- Function: hold and protect the fibre lagging of a small oven that runs at up to 300 °C inside. It lifts off for service.
- Datum: the lagging's front right bottom corner, on a steel deck; x rearwards, y left, z up.
- Lagging: 160 mm in x, 134 in y, 77.5 high.
- Deck: two M3 threads at y = 146, x = 33 and 143.
- Front: a block 32 mm wide, centred at y = 80, passes through between z = 26.5 and 39.5. It is fitted before the lid.
- Also at the front, an M4 standoff with a 7.1 mm body is pressed into the lid at y = 51.6, z = 40.5, to take a cover plate's screw.
- Rear: a finned block stands against the lagging, and a hose and tubes leave it. All lie below z = 42.
- The instrument's top cover is at z = 85.
- 500 a year.

Fibre board crumbles when handled, so the lid boxes it in on five sides. It is 1.5 mm DC01 steel, punched, bent and powder coated. It clears the lagging's sides by 0.5 mm all round and rests on its top. But its bends have an inside radius of 1.5 mm, which would cut 0.3 mm into square top edges on the lagging. So the lagging's designer is asked to chamfer these four edges by 1.5 mm, which clears the bends even where the lagging lies against a skirt. The lid's own top is at z = 79, which leaves 6 mm under the cover.

Everything that crosses the walls is already in place when the lid goes on, so each opening runs out at the bottom edge. At the front, a gap 36 mm wide and 41.5 mm high drops over the block with 2 mm to spare at the sides and top. At the rear, the skirt is only 34 mm deep and ends at z = 45, above the hose and the finned block.

The right skirt stands on the deck. The left one turns outwards into a 20 mm flange with two 4.2 mm holes, where a screwdriver reaches from above. A 7.1 mm hole in the front takes the standoff.

CAD program (build123d, mm):

```python
"""Oven lid. The origin is the whole instrument's: the brief's datum, the lagging's corner, lies at x = 12, y = 18, z = 387.5."""

from build123d import *

X, Y, Z = Vector(1, 0, 0), Vector(0, 1, 0), Vector(0, 0, 1)
DOWN = (Align.CENTER, Align.CENTER, Align.MAX)
CUT = Mode.SUBTRACT


def at(x, y, z, way=Z, across=None):
    """A place whose z axis points along way, out of the work."""
    return Plane((x, y, z), x_dir=across or (Y if abs(way.X) == 1 else X), z_dir=way).location


DEPTH, WIDTH, HEIGHT = 410, 229, 474
T, BEND = 1.5, 1.5  # sheet, and its inner bend radius
CORNER = T + BEND
FLANGE = 20
EDGE = 12
FOOT_H = 8
WAIST = 389
SEAM = 81.5
FLOOR, DECK = FOOT_H + T, WAIST - T
CEILING, BACK, WALL_Y = DECK - T, DEPTH - 2 * T, 86
COVER_FRONT = -2
LEDGE_SCREW = 10.5
PANEL_CLEAR = 4.2
BEZEL_Y = 156.5
BEZEL_Z = 59.5
YOKE_X = (24, 54)
LCD_POST, LCD_HOLES = 8, (108, 29)
LCD = at(T + LCD_POST, BEZEL_Y, BEZEL_Z, -X, -Y)
LCD_POSTS = [LCD * p for p in GridLocations(*LCD_HOLES, 2, 2)]
MOUNT_Y = 98
OVEN_Z = 414
MOUNT_W = 32
MOUNT_H = 13
PLATE_SCREW = at(COVER_FRONT, 69.6, 428, -X)
PLATE_T = 10
OVEN_X = (12, 172)
OVEN_Y = (18, 152)
OVEN_TOP = 465
TRAP_X = 41
TRAP_Y = 40
TRAP_L = 305
KEY_H = 3
FITTING_SEAT = -13
TOP_FITTING = at(TRAP_X, TRAP_Y, OVEN_Z - PLATE_T + KEY_H)
TRAP = TOP_FITTING * Pos(0, 0, FITTING_SEAT - TRAP_L)
FOOT_FITTING = TRAP * at(0, 0, FITTING_SEAT, -Z)
GUIDE_Z = 77
FOOT_DROP = 9.5
REST_Z = FOOT_FITTING.position.Z - PLATE_T - FOOT_DROP - T
BLOCK_L = 80
BLOCK_T = 4
LOOP = at(OVEN_X[1] + 0.5 + BLOCK_L / 2, 112, OVEN_Z + BLOCK_T)  # the finned block
FILTER_D, FILTER_L, CLIP_T, CLIP_REACH = 20, 130, 1, 17
FILTER = at(200, 160, FLOOR + CLIP_T + FILTER_D / 2, X)
FILTER_CLIPS = [FILTER * Pos(0, 0, z) for z in (25, FILTER_L - 25)]
BAR_L = 126
BAR_H = 20
MANIFOLD = at(BACK - 2 - BAR_L, WALL_Y + BAR_H, 240, Y)
STATIONS = [18 + 20 * k for k in range(4)]
SOLENOID_SCREWS = [at(s * 5.5, s * 13, 0) for s in (-1, 1)]
SOLENOID_BASE = 3
BOARD_T, POST_H, CONTROL_SIZE, OUTPUT_SIZE = 1.6, 10, (170, 100), (140, 70)
CONTROL, OUTPUT = (at(x, WALL_Y - POST_H, z, -Y) for x, z in ((150, 262), (180, 160)))
CONTROL_HOLES, OUTPUT_HOLES = ([at(x, y, BOARD_T) for x in (5, w / 2, w - 5) for y in (5, h - 5)] for w, h in (CONTROL_SIZE, OUTPUT_SIZE))
FAN_SEATS = [at(SEAM, 44, 150, X), at(355, 47, DECK), at(LOOP.position.X, 162, 424, Y)]
CASE_SCREWS = {
    "front foot": [at(T + EDGE, y, FOOT_H, -Z) for y in (105, 180)],
    "partition foot": [at(x, WALL_Y - EDGE, FOOT_H, -Z) for x in (120, 370)],
    "trap foot": [at(SEAM - EDGE, y, FOOT_H, -Z) for y in (EDGE + 2, 70)],
    "rear foot": [at(BACK + T - EDGE, y, FOOT_H, -Z) for y in (50, 170)],
    "yoke": [at(sum(YOKE_X) / 2, BEZEL_Y + y, FOOT_H, -Z) for y in (-22, 22)],
    "front wall": [at(T + EDGE, WALL_Y + T, z, Y) for z in (150, 335)],
    "trap wall": [at(SEAM - EDGE, WALL_Y, z, Y) for z in (110, 360)],
    "rear wall": [at(BACK + T, WALL_Y - EDGE, z, X) for z in (40, 190, 370)],
    "front deck": [at(T + EDGE + 5, y, DECK) for y in (180, 210)],
    "partition deck": [at(x, WALL_Y - EDGE, DECK) for x in (190, 300)],
    "rear deck": [at(BACK + T, y, CEILING + EDGE, X) for y in (40, 200)],
    "right panel": [at(DEPTH, EDGE + 2, z, X) for z in (60, 300)],
    "left panel": [at(DEPTH, WIDTH - EDGE - 2, z, X) for z in (60, 300)],
    "top cover": [at(DEPTH, y, z, X) for side, z in ((40, HEIGHT - EDGE - 2), (EDGE, WAIST + EDGE)) for y in (side, WIDTH - side)],
    "oven lid": [at(x, OVEN_Y[1] + EDGE, DECK + T) for x in (45, 155)],
    "guide": [at(SEAM - 2 * T, TRAP_Y + y, z + EDGE, -X) for z in (GUIDE_Z, REST_Z) for y in (-8, 8)],
    "fan bracket": [at(LOOP.position.X + x, FAN_SEATS[2].position.Y - EDGE, DECK + T) for x in (-14, 14)],
}
PLAIN_SCREWS = {
    "right pegs": [at(x, EDGE, FOOT_H, -Z) for x in (92, 370)],
    "left pegs": [at(x, WIDTH - EDGE, FOOT_H, -Z) for x in (130, 370)],
    "right ledge": [at(100, LEDGE_SCREW, WAIST)],
    "left ledge": [at(45, WIDTH - LEDGE_SCREW, WAIST)],
    "filter": [p * at(CLIP_REACH, CLIP_T - FILTER_D / 2, 0, Y) for p in FILTER_CLIPS],
    "boards": [CONTROL * p for p in CONTROL_HOLES] + [OUTPUT * p for p in OUTPUT_HOLES],
    "display": [p * at(0, 0, -BOARD_T, -Z) for p in LCD_POSTS],
    "solenoids": [MANIFOLD * Pos(x, 0, SOLENOID_BASE) * p for x in STATIONS for p in SOLENOID_SCREWS],
}
SCREWS = CASE_SCREWS | PLAIN_SCREWS


def block(xs, ys, zs, mode=Mode.ADD):
    with Locations((min(xs), min(ys), min(zs))):
        Box(*(abs(b - a) for a, b in (xs, ys, zs)), align=Align.MIN, mode=mode)


def about(middle, width):
    return middle - width / 2, middle + width / 2


def holes(places, d, depth=T):
    with Locations(*places):
        Cylinder(d / 2, depth, align=DOWN, mode=CUT)


SIDES = {"front": (0, 0), "rear": (0, 1), "right": (1, 0), "left": (1, 1), "bottom": (2, 0), "top": (2, 1)}


def fold(room, face, side, length, *span):
    """A bend from one face of a room to the next side, with a leg that ends at length, outside."""
    (i, a), (j, b) = SIDES[face], SIDES[side]
    axes, k = (X, Y, Z), 3 - i - j
    start, end = span or (room[k][0] + CORNER, room[k][1] - CORNER)
    inward, rise = axes[j] * (1 - 2 * b), axes[i] * (1 - 2 * a)
    with BuildPart() as part:
        with BuildSketch(Plane(axes[i] * room[i][a] + axes[j] * room[j][b] + axes[k] * start, inward, inward.cross(rise))):
            with Locations((CORNER, CORNER)):
                Circle(CORNER)
                Circle(BEND, mode=CUT)
            Rectangle(CORNER, CORNER, align=Align.MIN, mode=Mode.INTERSECT)
            with Locations((0, CORNER)):
                Rectangle(T, length - CORNER, align=Align.MIN)
        extrude(amount=end - start, dir=axes[k])
    return part.part


def tray(room, face, **flanges):
    """A sheet on one face of a room, with flanges on the named sides: a length, or (length, from, to)."""
    flat = [list(span) for span in room]
    for side in flanges:
        j, b = SIDES[side]
        flat[j][b] += CORNER * (1 - 2 * b)
    i, a = SIDES[face]
    flat[i][1 - a] = flat[i][a] + T * (1 - 2 * a)
    block(*flat)
    for side, size in flanges.items():
        add(fold(room, face, side, *(size if isinstance(size, tuple) else [size])))


room = (OVEN_X[0] - 2, OVEN_X[1] + 2), (OVEN_Y[0] - 2, OVEN_Y[1] + 2), (DECK, OVEN_TOP + T)
skirt = OVEN_TOP + T - DECK
with BuildPart() as lid:
    tray(room, "top", front=skirt - 4, rear=34, right=skirt, left=skirt - CORNER)
    add(fold((room[0], (room[1][1] - T, WIDTH), room[2]), "right", "bottom", FLANGE))
    block((0, OVEN_X[0]), about(MOUNT_Y, MOUNT_W + 4), (DECK, OVEN_Z + MOUNT_H + 2), CUT)
    holes([PLATE_SCREW], 7.1, 15)
    holes(SCREWS["oven lid"], PANEL_CLEAR)

result = lid.part
```
